This is the level half of a cross-shaped shaft that turns two cams by a hand knob with up to 0.15 N m. Its partner is an upright strip, 3 mm thick, with a slot open toward the knob down to 15.75 mm; all distances are measured forward from the rear cam's back. The rear cam lies at 0 to 3 mm, the front cam at 7.5 to 10.5 mm and the knob at 28.5 to 31.5 mm. The rear cam and knob have slots 14.2 mm wide, the front cam one of 17.2 mm, and customers must not be able to swap the cams. A wedge bears on the rear cam's back and needs 1 mm to draw forward. Each machine has one, 300 a year in all.

The strip has to interlock, carry torque and tell the two cams apart. All of that fits in one outline, laser-cut from 3 mm plywood.

Its slot is 3.2 mm wide, opens to the rear and ends at 15.75 mm, where it meets the end of the partner's slot. The strip itself starts at 1 mm, inside the rear cam, so the wedge can draw without touching it.

The tenons are 14 mm wide. Just behind the front cam's shoulder, at 10.5 mm, a step 17 mm wide and 2 mm long sits inside the front cam. The rear cam's 14.2 mm slot can't pass over it, so that cam won't go into the front place. Between front cam and knob the strip is 19 mm wide, to seat both. The ends and the step have 0.5 mm lead-ins.

The part in CadQuery (millimetres):

```python
"""Cross strip."""

import cadquery as cq

PLY = 3  # the sheets are sorted by thickness, 2.9 to 3.1
FIT = 0.2  # a slot is so much wider than its tenon
LEAD_IN = 0.5
SHAFT_W, SHAFT_TENON_W, SHAFT_FREE = 19, 14, 18
KEY_W, KEY_L = 17, 2  # a step on the cross strip that only the front cam's slot takes
SHIM = 0.5
WEDGE_DRAW = 1
REAR_CAM_Z = -2 * SHIM - PLY
FRONT_CAM_Z = PLY + SHIM  # like REAR_CAM_Z and KNOB_Z, from the rear face of the board between the cams
KNOB_Z = FRONT_CAM_Z + PLY + SHAFT_FREE
SHAFT_L = KNOB_Z + PLY - REAR_CAM_Z


def strip_blank(start, lap_from):
    """Along +x from start to the knob's face, with the rear cam's back at 0; the cross lap opens toward x = lap_from."""
    return (
        cq.Workplane("XY")
        .moveTo((start + SHAFT_L) / 2, 0)
        .rect(SHAFT_L - start, SHAFT_TENON_W)
        .extrude(PLY)
        # Shoulders for the front cam and the knob
        .moveTo(SHAFT_L - PLY - SHAFT_FREE / 2, 0)
        .rect(SHAFT_FREE, SHAFT_W)
        .extrude(PLY)
        # The lap reaches to the middle
        .cut(cq.Workplane("XY").moveTo(lap_from, 0).rect(SHAFT_L, PLY + FIT).extrude(PLY))
        .edges("|Z")
        .edges("<X or >X")
        .chamfer(LEAD_IN)
    )


key = (
    cq.Workplane("XY")
    .moveTo(SHAFT_L - PLY - SHAFT_FREE - KEY_L / 2, 0)
    .rect(KEY_L, KEY_W)
    .extrude(PLY)
    .edges("|Z")
    .edges("<X")
    .chamfer(LEAD_IN)
)

# It ends inside the rear cam, so that the wedge bears on the cam alone
strip = (
    strip_blank(WEDGE_DRAW, 0)
    .union(key)
    .cut(cq.Workplane("XY").rect(SHAFT_L, PLY + FIT).extrude(PLY))  # the lap runs through the key
)

result = strip
```
